A fire robot's feed pipe plugs into this socket, under the deck and out of sight. One per robot, 120 a year.

Zero is the face of a cast elbow with a 64 bore. The elbow brings the face O-ring and four screws M8 x 25 through its 12 mm flange, at 30 up or down and 52 left or right of the bore's axis.

The pipe's end is crowned, 75.9 across over a length of 8, with a 70 x 3.5 O-ring 6 behind its tip. The tip rests at 14.5, floats 2.5 either way, and may tilt 1 degree. It is pushed in blind from the far end.

The socket lies in a drain trough 136 wide. The trough's floor is 53 below the axis, and the deck 63 above it. Water reaches 12 bar, may be dirty, and stands in the joint after use.

The bore has to seal on a moving O-ring and must not pit in standing water. I turn the socket from 6061-T6 and hard anodise it.

The pipe's end runs in a 76.12 mm bore from 12 to 37 mm. The tip rests 2.5 mm off the floor, which is its float, and the O-ring stays well inside at either end of its travel. The mouth is 82 mm wide, enough for the 77 mm O-ring. A chamfer at 45 degrees would do for the width, but its inner edge can cut a ring that is pushed in blind. The mouth is therefore a cone at 20 degrees to the axis, 8 mm deep, with its inner edge rounded to a radius of 2 mm. That leaves bore enough, as the O-ring never comes beyond 26 mm.

A plain 76 mm bore would be too tight for the tilt. At 1 degree the pipe's end needs 75.9 × cos 1° + 8 × sin 1° = 76.03 mm, and a hard anodised layer of 0.05 mm, half of which grows outward, would close it to 75.95 mm, 0.08 mm short. The bore is therefore 76.10 to 76.15 mm, measured after anodising, and I turn it 0.05 mm wider than that.

The barrel is 86 mm outside. At 12 bar its 5 mm wall sees 1.2 × 38 / 5 = 9 MPa.

A round flange would need 140 mm for the screws, and the trough is 136 mm wide. The flange is therefore milled to an oblong of about 128 by 90 mm, long way across. It is 13 mm thick and tapped M8 through.

The model, in CadQuery, shows the bore at its size after anodising:

```python
"""Pipe socket. z runs from the elbow's face toward the pipe; x is up and down, and y is left and right."""

from math import cos, radians, sin, tan
import cadquery as cq

FLANGE_HALF = 46
TAPPED_T = 13
EAR_R = 10
BOLT_PCD, EARED_D = 120, 140
EARS = [(x * BOLT_PCD / 2 * cos(radians(60)), y * BOLT_PCD / 2 * sin(radians(60))) for x, y in ((1, 1), (-1, 1), (-1, -1), (1, -1))]
BORE = 64
SOCKET_L = 45
SOCKET_FLOOR = 12
SOCKET_D = 76.12  # 76.10 to 76.15 after hard anodising, and turned 0.05 wider
MOUTH_D = 82
LEAD_IN_END = SOCKET_L - (MOUTH_D - SOCKET_D) / 2 / tan(radians(20))  # the mouth's cone stands at 20 degrees to the axis, to spare the O-ring


def eared(ears):
    """The oblong flange of the waterway: round the bore, with four ears."""
    x, y = ears[0][0] + EAR_R, ears[0][1] + EAR_R
    middles = ">X or <X or >Y or <Y"
    return (
        cq.Workplane("XY")
        .polyline([(FLANGE_HALF, 0), (x - 1, y), (0, y + 2), (1 - x, y), (-FLANGE_HALF, 0), (1 - x, -y), (0, -y - 2), (x - 1, -y)])
        .close()
        .extrude(200, both=True)
        .edges("|Z").edges(f"not ({middles})").fillet(EAR_R)
        .edges("|Z").edges(middles).fillet(150)
    )


PIPE_SOCKET = [
    (BORE / 2, 0),
    (EARED_D / 2, 0),
    (EARED_D / 2, TAPPED_T),
    (86 / 2, TAPPED_T),
    (86 / 2, SOCKET_L - 0.5),
    (86 / 2 - 0.5, SOCKET_L),
    (MOUTH_D / 2, SOCKET_L),
    (SOCKET_D / 2, LEAD_IN_END),
    (SOCKET_D / 2, SOCKET_FLOOR),
    (BORE / 2, SOCKET_FLOOR),
]

piece = (
    cq.Workplane("XZ")
    .polyline(PIPE_SOCKET)
    .close()
    .revolve(360, (0, 0, 0), (0, 1, 0))
    .edges().filter(lambda edge: abs(edge.Center().z - LEAD_IN_END) < 0.01).fillet(2)  # the cone's inner edge
    .intersect(eared(EARS))
)

result = piece.cut(cq.Workplane("XY").pushPoints(EARS).circle(8 / 2).extrude(TAPPED_T))
```
